A driven wheel of a robot vacuum needs a hub between its gear shaft and its tyre. Distances run outward along the axle from the gear case's wall.

1. The shaft is nominally 10 mm, with two flats 7 mm apart from 7.5 mm onward, both tapering slightly to its end at 16 mm. The end has a pilot hole for a 2.9 mm screw.
2. A bearing seat of 16.6 mm diameter stands out to 7.2 mm. The case's wall round it ends at a radius of about 19.5 mm, except on the side where the case runs on to the motor.
3. The rubber tyre is 20 mm wide, from 1 to 21 mm. Its bore is 61.2 mm, with six evenly spaced slots 2 mm wide that reach a radius of 31.8 mm.
4. The wheel well's wall stands at 22.5 mm, and the screw head must stay clear of it.
5. Torque peaks at 0.6 N m; the radial load reaches 30 N.
6. Hair from the floor must be kept from the bearing.
7. We need 120,000 a year.

I mould the hub in ABS as a drum of 62 mm diameter with a 2 mm rim. The tyre's bore is 0.8 mm smaller, so it grips by stretch. Six keys, 2 mm wide and 0.8 high, take the drive: 600/31.4 = 19 N over all six.

The web lies deep, from 16 to 18 mm, so the rim reaches back over the bearing seat to 1 mm from the plane of the case's wall. That alone does not keep hair out: the wall ends at a radius of 19.5 mm and the rim's inside stands at 29 mm, so most of the way round the drum is open by 9.5 mm. So a sleeve stands on the web, close round the bearing seat, and reaches to 1 mm from the case's wall. Its bore is 17.6 mm at the mouth, and its wall thins from 1.5 mm at the web to 1.2 mm there. Hair in the drum winds on the turning sleeve, and its only way to the bearing is a gap of about (17.6 - 16.6)/2 = 0.5 mm, 6 mm long. The screw's head sinks in the 3 mm recess outside the web.

The bore has two flats and tapers with the shaft, with 0.05 mm of play at each flat. At 0.6 N m each flat carries about 130 N on 29 mm², or 4.5 MPa, so the screw only retains the wheel. Six ribs, 1.4 mm thick and 6 high, join boss, sleeve, web and rim.

The model, in build123d:

```python
"""Wheel hub. z = 0 is the gear case's wall, and the brief's distances run toward -z."""

import math
from build123d import *

WALL = 2
DRAFT = 0.6
BLEND = WALL / 2
BIG, SMALL, TINY = 2.9, 2.2, 1.9  # thread-forming screws
CLEAR = {BIG: 3.3, SMALL: 2.5, TINY: 2}
SHAFT_D = 10
SHAFT_FLATS = 7
BUSH_END = -7.2
WHEEL_W = 20
HUB_R = 31
TYRE_KEYS = range(30, 360, 60)


def sin(a): return math.sin(math.radians(a))


def tan(a): return math.tan(math.radians(a))


def outline(points):
    """A closed sketch through (x, y) or (x, y, corner radius)."""
    corners = []
    for before, here, after in zip(points[-1:] + points[:-1], points, points[1:] + points[:1]):
        p = Vector(*here[:2])
        if len(here) < 3 or not here[2]:
            corners.append([p])
            continue
        u, v = (Vector(*before[:2]) - p).normalized(), (Vector(*after[:2]) - p).normalized()
        half = u.get_angle(v) / 2
        reach = here[2] / tan(half)
        corners.append([p + u * reach, p + (u + v).normalized() * (here[2] / sin(half) - here[2]), p + v * reach])
    edges = []
    for a, b in zip(corners, corners[1:] + corners[:1]):
        if len(a) == 3:
            edges.append(Edge.make_three_point_arc(*a))
        if (b[0] - a[-1]).length > 1e-6:
            edges.append(Edge.make_line(a[-1], b[0]))
    face = Face(Wire(edges))
    return Sketch([face if face.normal_at().Z > 0 else -face])


def rect(x0, x1, y0, y1, r=0):
    return outline([(x0, y0, r), (x1, y0, r), (x1, y1, r), (x0, y1, r)])


def disc(x, y, r):
    return Sketch([Face(Wire.make_circle(r, Plane((x, y, 0))))])


def discs(points, r):
    return [disc(x, y, r) for x, y in points]


def drawn(sketches, start, end, draft=DRAFT, plane=Plane.XY):
    """The sketches, true at start, extruded to end and narrowing by the draft on the way."""
    solids = []
    for sketch in sketches if isinstance(sketches, list) else [sketches]:
        for face in sketch.faces():
            body = Solid.extrude(face.moved(Location((0, 0, start))), (0, 0, end - start))
            if draft:
                walls = [f for f in body.faces() if abs(f.normal_at().Z) < 0.5]
                body = body.draft(walls, Plane((0, 0, start), z_dir=(0, 0, end - start)), draft)
            solids.append(body.moved(plane.location))
    return solids[0] if len(solids) == 1 else Part(solids)


def edges_at(shape, level):
    return [e for e in shape.edges() if all(abs((e @ t).Z - level) < 1e-4 for t in (0, 0.5, 1))]


def eased(body, level, r=BLEND):
    """The body with the edges of its end at that level rounded."""
    return Part([s.fillet(r, edges_at(s, level)) for s in body.solids()])


def rooted(body, level, r=BLEND):
    """What stands on a floor at that level, or hangs from a roof, with a round foot and a sliver of that floor."""
    solids = []
    for solid in body.solids():
        way = math.copysign(1, solid.center().Z - level)
        wall = solid.split(Plane((0, 0, level), z_dir=(0, 0, way)))
        root = wall.faces().sort_by(Axis.Z)[0 if way > 0 else -1]
        rim = root.outer_wire().offset_2d(1.2 * r)
        joined = wall.fuse(Solid.extrude(Face(rim), (0, 0, -way * r / 2))).solids()[0]
        solids.append(joined.fillet(r, [e for e in edges_at(joined, level) if rim.distance_to(e @ 0.5) > r]))
    return Part(solids)


def pad(*extrusion, blend=None, r=BLEND, **how):
    """blend: the level of the floor or roof that it is blended into."""
    body = drawn(*extrusion, **how)
    add((body if blend is None else rooted(body, blend, r)).solids())


def pocket(*extrusion, blend=None, r=BLEND, **how):
    """blend: the level of its blind end, where the corners are round."""
    body = drawn(*extrusion, **how)
    cut(body if blend is None else eased(body, blend, r))


def cut(*tools):
    add([s for tool in tools for s in tool.solids()], mode=Mode.SUBTRACT)


def holes(points, z0, z1, screw):
    pocket(discs(points, CLEAR[screw] / 2), z0, z1, 0)


def tyre_keys():
    return [Rot(Z=a) * rect(HUB_R - 1, HUB_R + 0.8, -1, 1) for a in TYRE_KEYS]


with BuildPart() as hub:
    pad(disc(0, 0, HUB_R), -1, -1 - WHEEL_W, 0.52)
    pad(tyre_keys(), -1, -1 - WHEEL_W, 0.52)
    pocket(disc(0, 0, HUB_R - WALL), -1, -16, blend=-16)
    pocket(disc(0, 0, HUB_R - WALL - 0.2), -1 - WHEEL_W, -18, 0)
    pad(disc(0, 0, 6.8), -16, BUSH_END - 0.3)
    pad(disc(0, 0, 10.15) - disc(0, 0, 8.65), -16, -1)  # the sleeve that keeps hair from the bearing, 0.5 clear of its seat
    pad([Rot(Z=a) * rect(6, HUB_R - 1, -0.7, 0.7) for a in range(0, 360, 60)], -16, -10)
    pocket(disc(0, 0, SHAFT_D / 2 - 0.05) & rect(-6, 6, -SHAFT_FLATS / 2 - 0.05, SHAFT_FLATS / 2 + 0.05), BUSH_END - 0.29, -16)
    holes([(0, 0)], -19, -15, BIG)

result = hub.part
```
